- Holds small sensors, cable clips and a connector block on the flank of a slide, each at a fixed place, without anyone measuring at assembly.
- Lies in a T-slot: 3.5 mouth, lips 1.5 thick, 5.8 high and 3 deep inside. The slot is 385 long and is closed at the rear by a plate, which is the datum.
- What it holds has M3 holes in ears 2 thick, at these distances from the plate: 4.5, 23.5, 44.5, 63.5, 71.5, 90.5, 155, 245, 313.5 and 332.5.
- Loads: light parts and the tug of a cable.
- 1,200 a year, dry air.

Ten loose nuts would each have to be found and measured into place. One tapped bar pushed against the rear plate sets all ten positions at once.

I saw it from bright flat bar, 5.5 x 2.5, which slides in the 5.8 x 3 slot without turning. At 340 long it reaches 7.5 past the last hole. S235 is chosen over aluminium because only 2.5 mm is left for thread: five turns of M3, which steel holds better when screws are changed.

The holes go right through and are tapped in a jig that locates the rear end, the same end that meets the plate. An M3 x 6 screw passes 2 of ear and 1.5 of lip and fills the full 2.5 of thread. Tightening it pulls the strip against the lips and locks it. Zinc plating keeps rust off.

The part in build123d (millimetres):

```python
"""Sensor strip.

x runs toward the rear plate, which the strip meets at x = 385; the brief's distances count back from there.
y counts from the slide's middle, z from the underside of its base.
"""

import math
from build123d import *

DRILL_POINT = 140
BASE_L = 385
BASE_HALF = 67.5
TSLOT_Z = 29.5
TSLOT_LIP = 1.5
NOSE_SENSOR_X = 62
HOME_SENSOR_X, REAR_SENSOR_X = 304, 331  # the limits switch 1 past the stroke, the home sensor 9 short of its rear end
SENSOR_PITCH = 19
CLIP_X = (140, 230)
SPLITTER_L = 28
SPLITTER_X = BASE_L - SPLITTER_L / 2
STRIP_L, STRIP_W, STRIP_T = 340, 5.5, 2.5  # one tapped strip in the T-slot stops on the rear plate and sets all that hangs on the flank
STRIP_Y = BASE_HALF - TSLOT_LIP - STRIP_T / 2
SIDES = (-1, 1)
SENSOR_X = (NOSE_SENSOR_X, HOME_SENSOR_X, REAR_SENSOR_X)
STRIP_HOLE_X = [x + s * SENSOR_PITCH / 2 for x in (*SENSOR_X, SPLITTER_X) for s in SIDES] + [*CLIP_X]
UP = (0, 0, 1)
DOWN = (0, 0, -1)
REAR = (1, 0, 0)
FAR = (0, 1, 0)


def across(x):
    """The plane across the slide at x; its coordinates are y and z."""
    return Plane.YZ.offset(x)


def facing(point, way):
    """A place whose z axis points along way; on faces across the slide its x axis points up."""
    return Plane(origin=point, x_dir=UP if way[0] else REAR, z_dir=way).location


def turned(profile, axis=Axis.Z):
    """A solid of revolution from points (radius, place along the axis)."""
    plane = Plane.XZ if axis == Axis.Z else Plane(origin=(0, 0, 0), x_dir=FAR, z_dir=DOWN)
    with BuildPart() as part:
        with BuildSketch(plane):
            Polygon(*profile, align=None)
        revolve(axis=axis)
    return part.part


def hole(*steps, mouth=0, point=False):
    """The room of a hole below z = 0, from steps (diameter, depth), with a chamfered mouth and a drill's point."""
    profile, top = [(0, 0), (steps[0][0] / 2 + mouth, 0)], mouth
    for d, depth in steps:
        profile += [(d / 2, -top), (d / 2, -depth)]
        top = depth
    tip = top + point * steps[-1][0] / 2 / math.tan(math.radians(DRILL_POINT / 2))
    return turned(list(dict.fromkeys(profile + [(0, -tip)])))


with BuildPart() as strip:
    with BuildSketch(across(BASE_L - STRIP_L)):
        with Locations((STRIP_Y, TSLOT_Z)):
            Rectangle(STRIP_T, STRIP_W)
    extrude(amount=STRIP_L)
    with Locations(*(facing((x, STRIP_Y + STRIP_T / 2, TSLOT_Z), FAR) for x in STRIP_HOLE_X)):
        add(hole((3, STRIP_T)), mode=Mode.SUBTRACT)

result = strip.part
```
